This pin joins a crank disc to the end of a push rod and lets the rod swing.

Measure from the plane where disc and rod meet, square to the pin. On each side a hole runs from 0.1 to 7.9 mm. It is 4.9 mm in diameter at mid-depth and opens slightly toward both ends. Each mouth has a recess 5.7 mm wide and 0.9 mm deep.

The rod turns 92° back and forth, about once a second, and pushes with up to 8 N square to the pin. The disc passes close to a beam, so nothing may stand out beyond its far face. Builders push the pin in and pull it out by hand, many times. Use is dry and indoors. We need 400,000 a year.

The pin has to turn freely yet stay in by itself, so it snaps endwise and has no grip on its shank. The shank is 4.8 mm, which leaves 0.1 mm in the hole's narrowest part.

A 5.5 mm collar sits in the two near recesses and sets the depth. Each end stops at 7.75 mm, inside the far face even when the pin is pushed fully in. There an oval lip, 5.3 mm at its widest, catches in the far recess. To pass the hole, each half must bend in by 0.2 mm. A 3.1 mm bore and a 1.1 mm slit allow that at about 2% strain. The lip slopes on both sides, so it also comes out by hand.

The collar ends 0.1 mm short of each recess's floor, so a pin pushed fully in reaches 7.85 mm, 0.05 mm inside the far face. With ends at 7.85 mm it would reach 7.95 mm, and stand out of the disc by 0.05 mm.

Acetal suits both the repeated snap and the dry turning. It is injection moulded, with a core slide for the bore at each end.

The model, in build123d:

```python
"""Crank pin."""

import math
from functools import cache
from build123d import *

PITCH = 8
BEAM_W = 7.7
DRAFT = 0.7
HOLE_D = 4.9
RECESS_H = 0.9
PIN_D, PIN_BORE = 4.8, 3.1
RIB_GRIP, RIB_R = 0.08, 0.7  # a friction pin's four ribs are so much larger than the kit's hole
COLLAR_D, LIP_D, LIP_W = 5.5, 5.3, 4.7
SLIT_W, SLIT_Z, SLIT_BRIDGE = 1.1, 1.7, 0.9  # the halves give 0.2 at 2% strain
END_PLAY = 0.1


def turned(points):
    """A solid of revolution about z, from (radius, z) corners."""
    with BuildPart() as solid:
        with BuildSketch(Plane.XZ):
            Polygon(*points, align=None)
        revolve(axis=Axis.Z)
    return solid.part


def post(diameter, z0, z1, draft=DRAFT):
    """A round boss or core pin, of that diameter at z0 and narrower toward z1."""
    return turned([(0, z0), (diameter / 2, z0), (diameter / 2 - abs(z1 - z0) * math.tan(math.radians(draft)), z1), (0, z1)])


def block(x0, x1, y0, y1, z0, z1):
    return Solid.make_box(x1 - x0, y1 - y0, z1 - z0, Plane((x0, y0, z0)))


def stadium(start, end, width=BEAM_W):
    start, end = Vector(start), Vector(end)
    with BuildSketch() as shape:
        SlotCenterPoint((start + end) / 2, end, width)
    return shape.sketch.face()


@cache
def pin_end(holes=1, ribbed=False, root=0.0):
    """Half a collar on z = 0 and a hollow, slit shank for so many holes.

    A lip at the tip snaps into the last far recess. It is oval, so that it passes the hole when the slit closes.
    Its ramps of 32 and 35 degrees let it in and out again with about 15 N. Ribs, which this pin goes without, would take up the play and grip in every hole.
    """
    # The tip stays inside the far face even when the collar meets its recess's floor
    tip, shank, oval = holes * PITCH - 2.5 * END_PLAY, PIN_D / 2, (LIP_D - LIP_W) / 2
    slits = [(SLIT_Z + n * PITCH, min(tip, SLIT_Z + (n + 1) * PITCH - SLIT_BRIDGE)) for n in range(holes)]
    with BuildPart() as lip:
        add(turned([(0, -1), (2.3, -1), (LIP_D / 2, -0.5), (LIP_D / 2, -0.45), (2.364, 0), (0, 0)]))
        extrude(stadium((-oval, 0), (oval, 0), LIP_W), amount=-2, mode=Mode.INTERSECT)
    with BuildPart() as end:
        add(turned([(0, -root), (COLLAR_D / 2, -root), (COLLAR_D / 2, RECESS_H), (shank, RECESS_H), (shank, tip - 0.3), (shank - 0.3, tip), (0, tip)]))
        with Locations((0, 0, tip)):
            add(lip.part)
        if ribbed:
            with PolarLocations((HOLE_D + RIB_GRIP) / 2 - RIB_R, 4, 45):
                add(post(2 * RIB_R, RECESS_H, tip - 0.6, 0))
        add(post(PIN_BORE, -root, tip, 0), mode=Mode.SUBTRACT)
        add([block(-SLIT_W / 2, SLIT_W / 2, -PITCH, PITCH, *slit) for slit in slits], mode=Mode.SUBTRACT)
    return end.part


holes = 1
ribbed = False

with BuildPart() as part:
    add(pin_end(holes, ribbed))
    add(pin_end(1, ribbed), rotation=(180, 0, 0))

result = part.part
```
